The forward camera of a spraying drone hangs under a thin plastic nose tub. Design what holds it there. The datum is the middle of the camera's back face.

- Camera: 92 mm wide, 38 mm high in the middle, 66 g, with its weight about 12 mm ahead of the datum. Two M3 threads in its back, 8 mm deep, at ±12 mm on the middle line.
- Tub: its flat underside is 21 mm above the datum. Two M3 bolts come up through it at ±12 mm, 18 mm behind the camera's back.
- The tub is 1.4 mm ASA, and its floor is about 120 mm from front to rear. M3 x 8 screws from below hold it to four steel posts under the frame, at ±73 mm, 17 mm behind the camera's back, and at ±112 mm, 99 mm behind it. The floor also has a grommet for leads, 35 mm across, 50 mm to the drone's right and 79 mm behind the camera's back, and a 3.6 mm drain on the middle line, 51 mm behind it.
- The propellers shake everything at up to 92 Hz. The picture must stay steady.
- Spray drift, landings at 3 g.
- 400 a year.

A single bend does the job: an upright plate behind the camera and a foot running back under the tub. The plate is 38 mm wide, which leaves 5 mm of metal outside the screw holes at ±12 mm. It reaches 30 mm down from the tub, and the foot 106 mm back. Eight 3.4 mm holes take the M3 screws.

Weight hardly matters at 66 g, but shake does. In 4 mm sheet, plate and foot bend together. The weight lies 12 mm ahead of the camera's back, so the softest direction is aslant, halfway between fore-and-aft and up-and-down: EI / ((51³ - 12³) / 6) = 650 N/mm. Were the foot held fast at the two bolts at ±12 mm, that would put the resonance near 500 Hz, well above the propellers' 92 Hz; what carries it there will be the softer member.

A short foot, bolted to the tub's floor alone, would spoil the picture. Taken as a clamped disc of 60 mm radius, with D = 570 N mm for 1.4 mm ASA, the floor gives 16πD / 60² = 8 N/mm, and the camera would resonate at roughly 55 Hz, within the propellers' range. So the foot spreads to 240 mm under the floor and takes the screws of all four posts as well. It takes up 4 mm of their length, so the tub's designer is asked for M3 x 12 there in place of M3 x 8. The two bolts at ±12 mm are M3 x 12 too. The foot has a 40 mm opening round the leads' grommet and an 8 mm one at the drain. The bracket weighs about 210 g, some 200 g more than with a short foot.

Strips of the foot 40 mm wide between the posts give 48 EI / 146³ = 230 N/mm in front and 48 EI / 224³ = 64 N/mm at the rear. The camera's weight hangs 29 mm ahead of the front posts, which stand 82 mm ahead of the rear ones, so a newton up or down moves it (111/82)² / 230 + (29/82)² / 64 = 0.010 mm; bending from front to rear and in the bracket itself adds about 0.002 mm. That is about 83 N/mm. The leads' opening cuts into the rear strip, but the metal between the strips, which the sum leaves out, makes up for it. Aslant, in the softest direction, it is about 70 N/mm. The strips weigh 160 g together; half of that moves about half as far as the camera, and so adds 80 / 2² = 20 g to its 66 g. That makes roughly 145 Hz. In 3.04 mm sheet the same foot would give only about 100 Hz, too near the propellers' 92 Hz.

5052-H32 takes the bend at an inside radius of one thickness. The piece is laser-cut, bent on the brake, tumbled to take off the sharp edges and anodised against the spray.

CAD program (build123d, mm):

```python
"""Camera bracket. The camera's back lies on z = 0, with y up and z toward the tail. The bend begins at y = 0, and the brief's datum is at y = -12.96."""

import math
from build123d import *

def sin(a):
    return math.sin(math.radians(a))


def cos(a):
    return math.cos(math.radians(a))


ARM_Z = 500
SQUARE = 41.275
FRAME_LOW = ARM_Z - SQUARE / 2
DECK_T = 1.9
HANGER_T = 4
CAMERA_FACE = -335
CAMERA_Z = 420
BRACKET_SCREW_X = 12
COVER_WALL = 1.4
TUB_GRIP = 1.5
TUB_POST = 35
TUB_Z = FRAME_LOW - DECK_T - TUB_POST - COVER_WALL
TUB_SEAT = TUB_Z + COVER_WALL - TUB_GRIP
CUT = Mode.SUBTRACT


def both_sides(half):
    """A whole outline from its half at +x."""
    return [*half, *[(-x, y) for x, y in reversed(half)]]


def turned(profile, axis=Axis.Z):
    """A body of revolution from (diameter, place along the axis)."""
    points = [(d / 2, 0, h) if axis == Axis.Z else (h, 0, d / 2) for d, h in profile]
    return Solid.revolve(Face(Wire.make_polygon(points)), 360, axis)


CLEAR = {3: 3.4, 4: 4.5, 5: 5.5, 6: 6.4, 8: 9}
Z = Vector(0, 0, 1)


def bores(holes):
    """What drills, taps, reamers and countersinks take away."""
    out = []
    for h in holes:
        d, rim = h["d"], h.get("tap", h.get("ream", h["d"]))
        profile = [(0, 0), (h["countersink"], 0), (rim, (h["countersink"] - rim) / 2)] if "countersink" in h else [(0, 0), (rim, 0)]
        if rim != d:
            profile += [(size, h.get("tap_depth", h["depth"] - 0.5)) for size in (rim, d)]
        profile += [(d, h["depth"]), (0, h["depth"] + 0.3 * d * (d < 15))]
        out.append(Plane(h["at"], z_dir=h["along"]).location * turned(profile))
    return out


class Flange:
    """A flange bent up from the edge a-b of an anticlockwise blank; inside radius one thickness. Holes are (along, up, d); ears widen it above the bend."""

    def __init__(self, a, b, t, angle, length, holes=(), ears=0):
        a, b = Vector(a), Vector(b)
        self.t, self.angle, self.length, self.holes, self.ears, self.width = t, angle, length, holes, ears, (b - a).length
        self.middle, self.way = (a + b) / 2, (b - a).normalized()
        self.out = self.way.cross(Z)
        normal = self.out * sin(angle) - Z * cos(angle)
        self.face = Plane(self.middle + (Z + normal) * 2 * t, x_dir=self.way, z_dir=normal)

    def sketch(self):
        with BuildSketch() as flat:
            Rectangle(self.width + 2 * self.ears, self.length, align=(Align.CENTER, Align.MIN))
            fillet(flat.vertices().group_by(Axis.Y)[-1], 2)
            for along, up, d in self.holes:
                with Locations((along, up)):
                    Circle(d / 2, mode=CUT)
        return flat.sketch

    def solids(self):
        edge = Face.make_rect(self.width, self.t, Plane(self.middle + Z * self.t / 2, x_dir=self.way, z_dir=self.out))
        bend = Solid.revolve(edge, self.angle, Axis(self.middle + Z * 2 * self.t, -self.way))
        return [bend, Solid.extrude(self.face.location * self.sketch().face(), -self.face.z_dir * self.t)]

    def seats(self, out=0):
        return [self.face.location * Pos(along, up, out) for along, up, d in self.holes if d < 6]


def pierce(points, d):
    with Locations(*points):
        Circle(d / 2, mode=CUT)


CAMERA_HANG = (BRACKET_SCREW_X, CAMERA_FACE + 18)
SENSOR_Z = TUB_SEAT - 2 * HANGER_T
TUB_POSTS = [(73, CAMERA_FACE + 17), (112, CAMERA_FACE + 99)]
FLOOR_OPENINGS = [(-50, 79 - 2 * HANGER_T, 40), (0, 51 - 2 * HANGER_T, 8)]  # round the leads' grommet, on the drone's right, and at the drain


class FloorPlate(Flange):
    """A flange that spreads under the tub's floor to its four posts. It widens 2 mm behind the bend, so that only the narrow neck is bent."""

    def sketch(self):
        neck = self.width / 2
        with BuildSketch() as flat:
            Polygon(*both_sides([(neck, 0), (neck, 2), (80, 2), (120, self.length - 18), (120, self.length)]), align=None)
            fillet(flat.vertices().filter_by(lambda v: abs(v.X) > self.width), 4)
            for along, up, d in self.holes:
                pierce([(along, up)], d)
        return flat.sketch


def hanger(half, face, *screws):
    holes = [(side * x, abs(y - face) - HANGER_T, CLEAR[3]) for x, y in screws for side in (-1, 1)]
    return [FloorPlate((half, 0), (-half, 0), HANGER_T, 90, holes[-1][1] + 7, holes + FLOOR_OPENINGS)]


CAMERA_FLANGES = hanger(19, CAMERA_FACE + HANGER_T, CAMERA_HANG, *TUB_POSTS)
CAMERA_POINTS = [(x, CAMERA_Z - SENSOR_Z) for x in (-BRACKET_SCREW_X, BRACKET_SCREW_X)]


def camera_bracket_blank():
    with BuildSketch() as blank:
        Polygon(*both_sides([(19, CAMERA_POINTS[0][1] - 9), (19, 0)]), align=None)
        fillet(blank.vertices().filter_by(lambda v: v.Y < -1), 4)
        pierce(CAMERA_POINTS, CLEAR[3])
    return blank.sketch


blank = camera_bracket_blank()
t = HANGER_T
flanges = CAMERA_FLANGES
holes = ()

with BuildPart() as sheet:
    extrude(blank, amount=t, dir=Z)
    for flange in flanges:
        add(flange.solids())
    if holes:
        add(bores(holes), mode=CUT)

result = sheet.part
```
